Rain and hose water must run off the top of a barrow's electronics tower without getting behind its front panel. This cover is there to do that.

- Datum: the tower's foot, middle of its front face; y runs rearward.
- Tower: front flat to x ±200, then swept back by 15 degrees to ±238. The sides open by 3 degrees each. The back starts at y 268 and leans forward by 11 degrees. A closed roof lies at 447.
- Front panel: stands 4 proud of the front, top edge at 424.
- Fixing points: three M6 nuts in the back wall at x -170, 0 and 170, 432 up its slope.
- An aerial on the left side, centred at y 145, reaches up to 408.
- The skip's rim passes at y 204, height 543.
- No load but knocks. 25 a year.

With no load to carry, weight high on the machine is what counts, so I use 2 mm 5052-H32 aluminium. It folds well at a 4 mm inside radius and stands wet air. The blank is laser cut, the sides are folded down, and the corners are welded and dressed so that they don't leak. A weld bead alone won't manage that: the blank's reliefs leave a three-cornered hole about 22 long and 6 wide in the top at each front corner, and one about 6 across at each rear corner. So each front hole gets a three-cornered filler of the same sheet, and each rear one a block of the same alloy, 8 square and 6 thick, as deep as the sides' bends that end there. The back's upper edge reaches under the block, so a step about 2 wide and 2 high is filed along the block's lower rear edge. They are welded in before dressing, which takes the blocks down to the bends' round.

The front stands 8 clear of the tower's wall, which leaves 4 before the panel. Its lower edge is at 425, but between x -185 and 185 it reaches down to 412, which laps the panel by 12. A plain front 3 clear of the wall would end only 1 above the panel, with half of its 2 mm edge over the panel's top; a hanging drop bridges a gap of 1 and gets behind. The panel comes off foot first. The front's swept ends stand nearly 8 clear as well; the sides and the back follow the tower's flare and lean closely.

The top falls 5 degrees rearward and drains. The lower edge falls with it, and still passes above the aerial. The three screw holes are in the back, out of sight. The sides are 110 deep, the front's middle 123, and the top stands well above the roof.

CAD program (CadQuery, mm):

```python
"""Cap. Top that falls like the skip's rim, with four sides folded down over the tower; the corners are welded and dressed.
Origin: at the height of the tower's foot, 20 ahead of its front face, so y is 20 more here than in the brief."""

from math import cos, radians, sin, tan
import cadquery as cq

SHEET = 2
SEAM = 0.3  # gap of a welded corner
CLEAR = {3: 3.4, 4: 4.5, 5: 5.5, 6: 6.6, 8: 9, 10: 11, 12: 13.5}  # clearance holes by thread
DECK_FLARE = 3
FACE_HALF, WING = 200, 15  # flat middle of tower and cap; sweep of their wings
TOWER_Y = 20
TOWER_HALF = 238
TOWER_BACK = 288
TOWER_LEAN = 11
CAP_LOW, CAP_TOP, CAP_R, CAP_GAP = 425, 535, 4, 8  # heights of the front's lower edge and top; inside radius of the bends; gap before the tower's front
LAP_HALF, LAP_LOW = 185, 412  # the front's middle reaches down to here, and laps the panel by 12
CAP_SCREWS = [(x, 432) for x in (-170, 0, 170)]  # along the back wall
RIM_FALL = 5


def sind(a):
    return sin(radians(a))


def cosd(a):
    return cos(radians(a))


def tand(a):
    return tan(radians(a))


def both_sides(*half):
    """The corners of an outline that is symmetric about x = 0, from those of its right half."""
    return [*half, *[(-c[0], *c[1:]) for c in reversed(half)]]


def wall(plane, corners, thickness):
    """A flat wall that stands on the plane, through corners (x, y), or (x, y, radius) where one is rounded."""
    body = cq.Workplane(plane).polyline([c[:2] for c in corners]).close().extrude(thickness)
    for x, y, radius in [c for c in corners if len(c) == 3]:
        middle = plane.toWorldCoords((x, y, thickness / 2)).toTuple()
        body = body.edges(cq.selectors.NearestToPointSelector(middle)).fillet(radius)
    return body


def setback(angle, radius):
    """How far a bend of that radius reaches along each wall from the sharp corner."""
    return radius * tand(abs(angle) / 2)


def fold(plane, a, b, angle, thickness, radius):
    """A bend along the edge a-b of a wall, which lies left of that edge; a positive angle turns toward the wall's thickness.
    Gives the bend and the plane of the next wall: x from b to a, y away from the bend."""
    start, end, up = plane.toWorldCoords(a), plane.toWorldCoords(b), plane.zDir
    along = (end - start).normalized()
    out = along.cross(up)
    centre = thickness + radius if angle > 0 else -radius
    body = (
        cq.Workplane(cq.Plane(start, along, out))
        .rect((end - start).Length, thickness, centered=False)
        .revolve(abs(angle), (0, centre), (-1 if angle > 0 else 1, centre))
    )
    foot = start + along * (plane.origin - start).dot(along)
    turned = up * cosd(angle) - out * sind(angle)
    return body, cq.Plane(foot + (up - turned) * centre, along * -1, turned)


def wing_y(x, front=0):
    """Where the swept wing's outer face lies at x."""
    return front + (x - FACE_HALF) * tand(WING)


def side_x(y, half, front=0):
    """Where the flared side's outer face lies at y."""
    return half + (y - wing_y(half, front)) * tand(DECK_FLARE)


BACK_WALL = cq.Plane((0, TOWER_BACK, 0), (1, 0, 0), (0, -cosd(TOWER_LEAN), -sind(TOWER_LEAN)))  # outer face; its normal points into the tower


def back_y(z):
    return TOWER_BACK - z * tand(TOWER_LEAN)


CAP_PLANE = cq.Plane((0, TOWER_Y - SHEET - CAP_GAP, CAP_TOP), (-1, 0, 0), (0, -sind(RIM_FALL), -cosd(RIM_FALL)))  # its top face

t, outer, height = SHEET, SHEET + CAP_R, CAP_TOP - CAP_LOW
top, front, half = CAP_PLANE, CAP_PLANE.origin.y, TOWER_HALF + t + 2 * SEAM
brow_angle, back_angle = 90 + RIM_FALL, 90 - TOWER_LEAN - RIM_FALL
bend, back_bend = setback(brow_angle, outer), setback(back_angle, outer)
face, behind, relief = FACE_HALF - setback(WING, outer), (t + 2 * SEAM) / cosd(WING), bend + 2


def rear(drop):
    """Where the cap's back lies, so far under its top."""
    return (back_y(CAP_TOP - drop) + t / cosd(TOWER_LEAN) - front) / (1 - tand(RIM_FALL) * tand(TOWER_LEAN))


def side(y):
    return side_x(y + front, half, front)


y0, y1 = wing_y(half) + behind, rear(0) / cosd(RIM_FALL) - back_bend
edge = [(side(y) - outer / cosd(DECK_FLARE), y) for y in (y0, y1 - t)]
end = (edge[1][0] - t, y1)

cap = wall(top, both_sides((face, bend), (face, relief), (FACE_HALF + (relief - behind) / tand(WING), relief),
                           (edge[0][0] - t, wing_y(edge[0][0] - t) + behind), *edge, (end[0], y1 - t), end), t)

brow_fold, brow = fold(top, (-face, bend), (face, bend), brow_angle, t, CAP_R)
brow_wall = wall(brow, both_sides((face, 0), (face, height - bend), (LAP_HALF, height - bend), (LAP_HALF, CAP_TOP - LAP_LOW - bend, 4)), t)
cap = cap.union(brow_fold).union(brow_wall)

span = (half - FACE_HALF) / cosd(WING) - setback(WING, outer)
for s in (1, -1):
    wing_fold, wing = fold(brow, *[(s * face, 0), (s * face, height - bend)][::s], WING, t, CAP_R)
    wing_wall = wall(wing, [(s * bend, 0), (-s * (height - bend), 0), (-s * (height - bend + 1), span), (s * (bend - 1), span, outer)], t)
    cap = cap.union(wing_fold).union(wing_wall)

    skirt_fold, skirt = fold(top, *[(s * x, y) for x, y in edge][::s], 90, t, CAP_R)
    corners = [(rear(outer), outer), (rear(height), height), (y0 - SEAM, height)]
    corners = [skirt.toLocalCoords(cq.Vector(-s * side(y), front + y, CAP_TOP - y * tand(RIM_FALL) - drop)) for y, drop in corners]
    start = skirt.toLocalCoords(top.toWorldCoords((s * edge[0][0], y0)))
    skirt_wall = wall(skirt, [(start.x, 0), (corners[0].x, 0), *[(c.x, c.y) for c in corners[1:]]], t)
    cap = cap.union(skirt_fold).union(skirt_wall)

back_fold, back = fold(top, end, (-end[0], end[1]), back_angle, t, CAP_R)
back_wall = wall(back, both_sides((side(rear(0) - t) - t - SEAM, 0), (side(rear(height) - t) - t - SEAM, height / sind(back_angle) - back_bend)), t)
cap = cap.union(back_fold).union(back_wall)

# fillers, welded into the blank's reliefs: sheet at the front corners, blocks as deep as the sides' bends at the rear ones, drawn without their filed step and before dressing
front_x, rear_x, rear_y0, rear_y1 = face + SEAM, end[0] + SEAM, y1 - t + SEAM, y1 + outer
for s in (1, -1):
    cap = cap.union(wall(top, [(s * x, y) for x, y in [(front_x, relief), (front_x, wing_y(front_x) + behind), (FACE_HALF + (relief - behind) / tand(WING), relief)]], t))
    cap = cap.union(wall(top, [(s * x, y) for x, y in [(rear_x, rear_y0), (side(rear_y0), rear_y0), (side(rear_y1), rear_y1), (rear_x, rear_y1)]], outer))

cap = cap.cut(cq.Workplane(BACK_WALL).pushPoints(CAP_SCREWS).circle(CLEAR[6] / 2).extrude(2 * t, both=True))

result = cap
```
